The gantry's bridge stands on two carriages, one on each side, and this is the piece between. Origin: the middle of the carriage's top, with y rearward along the travel.

Below, the carriage offers two faces, x ±60 to ±73, 126 long, with M5 threads at x ±66.5, y ±20 and ±56.5, and 5 mm dowels at x ±66.5, y 0 on one side of the robot only. Between the faces a fixed cover passes 2 mm lower.

Above stands a 12.7 thick plate, front face at y −48, with M6 threads in its lower edge at x ±25 and dowels at x ±63, all at y −41.65. Behind it are two 15 thick gussets at x ±47.5, with M6 threads at y −0.3 and 44.7.

A full-speed run into the end stops pushes up to 2.5 kN along y, and at rest the load tips forward with about 60 N m. The dowels set the bridge square; one of each pair is a diamond pin, relieved along x. We'll need 400 a year.

All the neighbours meet this piece on two parallel faces, so it is a flat plate: 6061-T6, 12.7 mm thick, milled to 146 × 126 mm to match the carriage, then anodised. The seats are masked, so that the metal parts stay bonded to earth, and so are the reamed holes: a coat of 10 µm would narrow them from 5.02 to 5.01 mm, and a dowel may measure 5.012.

The threads of the bridge face down, so six M6 come up from below. The cover passes 2 mm underneath, so their heads must not stand out. They are sunk 6.5 mm, half a millimetre more than the head, and 6.2 mm of plate remain to clamp.

Eight M5 go down into the carriage. At x ±66.5 they lie outside the gussets and on both sides of the upright plate, so a key reaches them with the bridge in place.

Four 5 mm holes are reamed through with a slip fit. The two at x ±63 set the bridge's angle, 126 mm apart. The two for the carriage are used on one side of the robot only, but both sides get them, so there is one part to make.

The model, in build123d:

```python
"""Saddle."""

import math
from types import SimpleNamespace as Sizes
from typing import NamedTuple
from build123d import *

PLATE = 12.7
CAP = 4.76
LARGE = Sizes(
    half=67.5, wall=4, wall_top=51, floor=4, channel=24, seat=30, deck=7, shoulder=2, web=2.5, column=49.5,
    side_grooves=[(13, 25, 0.8), (29, 30.6, 0.7)],
    top=87, cover_flat=35, cover_half=56, cover_edge=81, cover_lip=75, cap_shoulder=71, cover_screw=(4, 21, 10),
    rib_x=31, rib_under=71,  # under the cover
    wing_in=60, wing_out=73, wing_under=54, wing_top=89, shelf=68, body=58, belly=18.5, carriage=126,
    home=-68,  # the home sensor, from the far limit
    axis=44, rail_x=36, block_y=(-33.5, 33.5), sensor_z=30, flag=97, flag_y=-17, flag_z=49, flag_high=18,
    housing=65.7, chamber=38, ear=44, ear_top=42, post=30, tongue=22, keel=19,
    foot_screw=5, foot_y=(14, 52), motor_screws=(16.5, 19), drive_end=15, past_locknut=1, nut_screws=(45, 135, 225, 315),
    bumpers=[(-10, 74), (10, 74)], bumper=Sizes(d=16, short=15, long=20), clips=(200, 320, 440, 560),
    rail=Sizes(half=7.5, high=12.5, waist=2, pitch=60, screw=4, length=16, sunk=5.3),  # size 15 profile rail
    block=Sizes(half=17, under=4.5, top=24, length=56.8, steel=40, holes=(13, 13), thread=6, screw=12, sunk=7))
WING_SCREWS = (20, 56.5)
X_LENGTH = 860
X_AT = 300
BEAM_SETBACK = 15
GUSSET_X = 47.5
GUSSET_FEET = (35, 80)
BEAM_FEET = 25
BEAM_PINS = 63  # two dowels in each saddle set the bridge square to its travel
X_REAR = CAP + X_LENGTH
SADDLE_Y = X_REAR - X_AT
BEAM_Y = SADDLE_Y - LARGE.carriage / 2 + BEAM_SETBACK
UP = (0, 0, 1)
DOWN = (0, 0, -1)
BOTH = (-1, 1)
PITCH = {3: 0.5, 4: 0.7, 5: 0.8, 6: 1, 8: 1.25, 12: 1.5}
TAP_DRILL = {3: 2.5, 4: 3.3, 5: 4.2, 6: 5, 8: 6.8, 12: 10.5}
CLEARANCE = {3: 3.4, 4: 4.5, 5: 5.5, 6: 6.6, 8: 9}
COUNTERBORE = {3: 6, 4: 8, 5: 9.5, 6: 11, 8: 14}
RUN_OUT, REAM_STOCK = 3, 0.2  # pitches drilled past a blind thread; what a reamer takes
SLIP = 0.02


class Holes(NamedTuple):
    """Like holes: their mouths, the way they are drilled, and their depth at the full size."""
    kind: str
    d: float
    at: list
    into: tuple
    depth: float
    through: bool
    bore: tuple = (0, 0)
    sink: float = 0


def reamed(d, fit, at, into, depth, through=False):
    return Holes("ream", round(d + fit, 2), at, into, depth, through)


def clear(m, at, into, depth, sunk=0, countersunk=False):
    return Holes("drill", CLEARANCE[m], at, into, depth, True, (COUNTERBORE[m], sunk), round(2.24 * m + 0.1, 1) * countersunk)


def drill(*sets):
    """Cuts sets of holes in the part that is being built."""
    for h in sets:
        r, past = h.d / 2, 0.2 * h.through
        mouth = h.sink / 2 or (r + 0.3 if h.kind == "ream" else r)
        side = [(h.bore[0] / 2, 0), (h.bore[0] / 2, h.bore[1]), (r, h.bore[1])] if h.bore[1] else [(mouth, 0), (r, mouth - r)][:1 + (mouth > r)]
        side.append((r, h.depth + past))
        if not h.through:
            core, more = (TAP_DRILL[h.d] / 2, RUN_OUT * PITCH[h.d]) if h.kind == "tap" else ((round(h.d) - REAM_STOCK) / 2, 1)
            side += [(core, h.depth), (core, h.depth + more)]
        tool = turned([(0, 0), *side, (0, side[-1][1])])
        with Locations(*[Plane(p, z_dir=h.into) for p in h.at]):
            add(tool, mode=Mode.SUBTRACT)


def rounded(corners):
    """The runs of a closed outline through corners (x, y) or (x, y, radius): lines (a, b) and arcs (a, middle, b)."""
    turns = []
    for before, corner, after in zip([corners[-1], *corners], corners, [*corners[1:], corners[0]]):
        p, radius = Vector(*corner[:2]), sum(corner[2:])
        a, b = (Vector(*before[:2]) - p).normalized(), (Vector(*after[:2]) - p).normalized()
        half = math.radians(a.get_angle(b)) / 2
        back, bulge = radius / math.tan(half), radius / math.sin(half) - radius
        turns.append((p + a * back, p + (a + b).normalized() * bulge, p + b * back) if radius else (p,))
    runs = []
    for turn, following in zip(turns, [*turns[1:], turns[0]]):
        runs += [turn] * (len(turn) == 3) + [(turn[-1], following[0])] * ((turn[-1] - following[0]).length > 1e-6)
    return runs


def outline(corners):
    with BuildSketch() as sketch:
        with BuildLine():
            for run in rounded(corners):
                ThreePointArc(*run) if len(run) == 3 else Line(*run)
        make_face()
    return sketch.sketch


def turned(corners):
    """A solid about z, from corners (radius, z)."""
    with BuildPart() as part:
        revolve(Plane.XZ * outline(corners), Axis.Z)
    return part.part


def rectangle(x, y, radius=0):
    return [(x[0], y[0], radius), (x[1], y[0], radius), (x[1], y[1], radius), (x[0], y[1], radius)]


def rows(xs, ys, z):
    """A grid of points, row by row, to and fro."""
    return [(x, y, z) for k, x in enumerate(xs) for y in sorted(ys, reverse=k % 2 == 1)]


def each_way(values, middle=0):
    return sorted(middle + k * v for v in values for k in BOTH)


def wing_plate_outline():
    return rectangle((-LARGE.wing_out, LARGE.wing_out), (-LARGE.carriage / 2, LARGE.carriage / 2), 1)


def wing_plate_holes(ys):
    wings = each_way([(LARGE.wing_in + LARGE.wing_out) / 2])
    return {"wing": clear(5, rows(wings, each_way(ys), PLATE), DOWN, PLATE, 5.5), "wing pin": reamed(5, SLIP, rows(wings, [0], PLATE), DOWN, PLATE, True)}


def saddle_holes():
    front = BEAM_Y - SADDLE_Y
    under = rows(each_way([BEAM_FEET]), [front + PLATE / 2], 0) + rows(each_way([GUSSET_X]), [front + PLATE + y for y in GUSSET_FEET], 0)
    return {**wing_plate_holes(WING_SCREWS), "bridge": clear(6, under, UP, PLATE, 6.5),
            "beam pin": reamed(5, SLIP, rows(each_way([BEAM_PINS]), [front + PLATE / 2], PLATE), DOWN, PLATE, True)}


holes = saddle_holes()

with BuildPart() as part:
    extrude(outline(wing_plate_outline()), PLATE, dir=UP)
    drill(*holes.values())

result = part.part
```
